- This small lever keeps a breaker's contact carrier coupled to its handle until a release takes away the prop beneath it.
- It turns on a 2.6 mm post, 9.1 from the main pin.
- The prop is part of a trip lever that turns on the main pin; its end lies 6.34 from that pin. The latch's push must not turn the trip lever.
- A link of 1.5 mm wire enters from the outer side, 3.2 from the post and 10 degrees from the line between post and prop. Switched on, it pushes with about 29 N, along a line 1.2 from the post's axis.
- Live metal lies beneath, behind a plastic cheek, so the link's end must be covered on that side.
- Axial room: 2.6 mm.
- The load stands for years, next to hot copper.
- 2,000,000 a year, 10,000 operations each.

If the tooth's push is to pass through the main pin, post, tooth and pin must form a right angle at the tooth. The tooth then lies √(9.1² - 6.34²) = 6.53 from the post. I make it 6.5, which clears the prop's end by 0.03, and its load is 29 x 1.2 / 6.5 = 5.4 N.

That load is small but permanent, and warm plastic creeps. I choose PPS with 40% glass, which stays stiff in heat, and injection mould it. The gate is at the hub, away from the tooth, so the working edge carries no gate mark.

The latch is a flat piece 2.1 thick, which fits the 2.6 of room. Its bore is 2.8, giving 0.2 of play on the post. The link's hole is 1.7 wide and blind: 0.5 of plastic closes its lower end and shrouds the wire from the live side. An arm 3.4 wide surrounds the hole, leaving 0.85 of wall beside it.

The model, in build123d:

```python
"""Latch."""

from build123d import *

PLAY = 0.1
RUN = 0.2


def polar(radius, angle):
    return Vector(radius, 0).rotate(Axis.Z, angle)


CHEEKS = 2.8
LEVEL, OUTER = CHEEKS + PLAY, 5  # latch and trip lever lie between these heights over the mid-plane of the live contact beneath, where Z is 0
POST_D = 2.6
LATCH_L = 6.5
LATCH_W = 3.4
LATCH_EYE = 3.2
EYE_A = 10
LINK_D = 1.5
LINK_Z = 6.2
LINK_LEGS = (4.2, 2.7)
LATCH_HUB = 2.3


def level(z):
    return Plane.XY.offset(z)


def discs(diameter, *centres, mode=Mode.ADD):
    with Locations(*centres):
        Circle(diameter / 2, mode=mode)


eye = polar(LATCH_EYE, EYE_A)
with BuildPart() as latch:
    with BuildSketch(level(LEVEL)):
        Circle(LATCH_HUB)
        SlotCenterPoint(eye / 2, eye, LATCH_W)
        Polygon((LATCH_EYE, 0), (LATCH_L, 0), (LATCH_L - 0.3, 1.2), (LATCH_EYE + 0.8, 2), (LATCH_EYE, 2))  # tooth
        discs(POST_D + RUN, (0, 0), mode=Mode.SUBTRACT)
    extrude(amount=OUTER - LEVEL)
    with BuildSketch(level(LINK_Z - LINK_LEGS[1] - PLAY)):  # a blind hole, which shrouds the end of the link
        discs(LINK_D + RUN, eye)
    extrude(amount=OUTER, mode=Mode.SUBTRACT)

result = latch.part
```
